- Links one rod of a robot to a swinging shaft. 320 are needed a year.
- Datum: the pin's axis, with the rod's eye centred on it.
- Eye: 52 diameter, 22 thick. Its rod stands square to the shaft and swings 22 degrees each way from there.
- Pin: 20 diameter on one side of the eye up to 24 from its middle, 15 on the other side down to 16.5. An M8 countersunk screw, 20 long, draws it in from the thin end. That clamps the inner ring of the eye's bearing and a spacer, 19.5 diameter, against the fork's inner face there, 12 from the eye's middle.
- Shaft: square to the pin. A bearing's inner ring, bore 20, presents its face at 66 from the pin. From there the shaft is 19.98 round for 5.5, then 13.95 square; it ends 40.5 from the pin, with an M8 thread.
- Shaft's mount: its barrel, 54 across, ends level with the bearing's face. Its foot lies 30 from the shaft's line, and the fork turns past it.
- A washer of 21 x 4 and an M8 cap screw hold the fork on.
- Load: 1.4 kN from the rod, 4.8 kN in an emergency stop.

These swing with the rods, so I want them light, yet the pin holes must not stretch at 4.8 kN. That points to 7075-T6.

The outside is round about the shaft's line: a 52 mm ball end running into a hub. So it is turned from bar. The pin holes are bored in line before the slot is milled, while the cheeks are still solid. The slot is 24 mm wide and leaves 1 mm at each side of the eye; its mouth is flared so that the eye finds its way in.

One cheek has a 20 mm hole for the pin's thick end. The other has a 15 mm seat, 5 deep, with the screw's countersink outside it.

The hub ends in a 26 mm boss that bears on the bearing's inner ring. A 20 mm round bore, 6 deep, centres it on the shaft, and a broached square stops it turning. The washer sits in a 22 mm recess at the slot's floor, deep enough to keep the screw head clear of the eye.

The part in CadQuery (millimetres):

```python
"""Fork. The pin runs along z through the origin; the hub points to -y."""

import math

import cadquery as cq

CLEARANCE = {3: 3.4, 4: 4.5, 5: 5.5, 6: 6.6, 8: 9}  # ISO 273 medium
COUNTERSINK = {3: 6.8, 6: 13.5, 8: 18}
B3004 = (20, 42, 16)
B3202 = (15, 35, 15.9)
LEAD_IN = 0.5
ROD_SPAN = 186
BARREL_L = 54
SQUARE = 14
FORK_D, FORK_SLOT, FORK_THROAT, FORK_BOSS_D, FORK_BOSS_H = 52, 24, 30, 26, 2
FORK_L = (ROD_SPAN - BARREL_L) / 2  # from the pin to the face that bears on the bearing
FORK_PILOT, FORK_SEAT, FORK_RECESS_D, FORK_MOUTH_Y = 6, 40, 22, 21.5
PIN_HEAD_D = 20
PIN_TOP = 24
PIN_SEAT = -17
PIN_SCREW_Z = -24
SPOT_FACE_D = 20.5


def bored(part, plane, d, depth, lead_in=LEAD_IN):
    """A seat with its lead-in."""
    return part.copyWorkplane(plane).pushPoints([(0, 0)]).cskHole(d, d + 2 * lead_in, 90, depth)


shoulder = FORK_BOSS_H - FORK_L
diagonal = FORK_D / 2 * math.sqrt(0.5)
fork = (
    cq.Workplane("XY")
    .moveTo(0, FORK_D / 2)
    .threePointArc((diagonal, diagonal), (FORK_D / 2, 0))
    .lineTo(FORK_D / 2, shoulder + 1)
    .lineTo(FORK_D / 2 - 1, shoulder)
    .lineTo(FORK_BOSS_D / 2, shoulder)
    .lineTo(FORK_BOSS_D / 2, -FORK_L)
    .lineTo(0, -FORK_L)
    .close()
    .revolve(360, (0, 0, 0), (0, 1, 0))
)

# the slot with its lead-in
slot = (
    cq.Workplane("YZ")
    .polyline([
        (-FORK_THROAT, -FORK_SLOT / 2),
        (FORK_MOUTH_Y, -FORK_SLOT / 2),
        (FORK_MOUTH_Y + FORK_SLOT, -FORK_SLOT * 3 / 2),
        (FORK_MOUTH_Y + FORK_SLOT, FORK_SLOT * 3 / 2),
        (FORK_MOUTH_Y, FORK_SLOT / 2),
        (-FORK_THROAT, FORK_SLOT / 2),
    ])
    .close()
    .extrude(FORK_D, both=True)
)
fork = fork.cut(slot)

hub_face = cq.Workplane("XZ", origin=(0, -FORK_L, 0))
fork = bored(fork, hub_face, B3004[0], FORK_PILOT)
fork = fork.cut(hub_face.rect(SQUARE, SQUARE).extrude(-FORK_L))
fork = (
    fork.copyWorkplane(cq.Workplane("ZX", origin=(0, -FORK_THROAT, 0)))
    .pushPoints([(0, 0)])
    .hole(FORK_RECESS_D, FORK_SEAT - FORK_THROAT)
)

mouth = FORK_D / 2 - PIN_TOP + LEAD_IN
fork = bored(fork, cq.Workplane("XY", origin=(0, 0, FORK_D / 2)), PIN_HEAD_D, FORK_D / 2, mouth)
fork = bored(fork, cq.Workplane("XY", origin=(0, 0, -FORK_SLOT / 2)), B3202[0], -FORK_SLOT / 2 - PIN_SEAT)

fork = fork.cut(cq.Workplane("XY", origin=(0, 0, PIN_SCREW_Z)).circle(SPOT_FACE_D / 2).extrude(-FORK_D))
fork = (
    fork.copyWorkplane(cq.Workplane("YX", origin=(0, 0, PIN_SCREW_Z)))
    .pushPoints([(0, 0)])
    .cskHole(CLEARANCE[8], COUNTERSINK[8], 90, FORK_D / 2)
)

result = fork
```
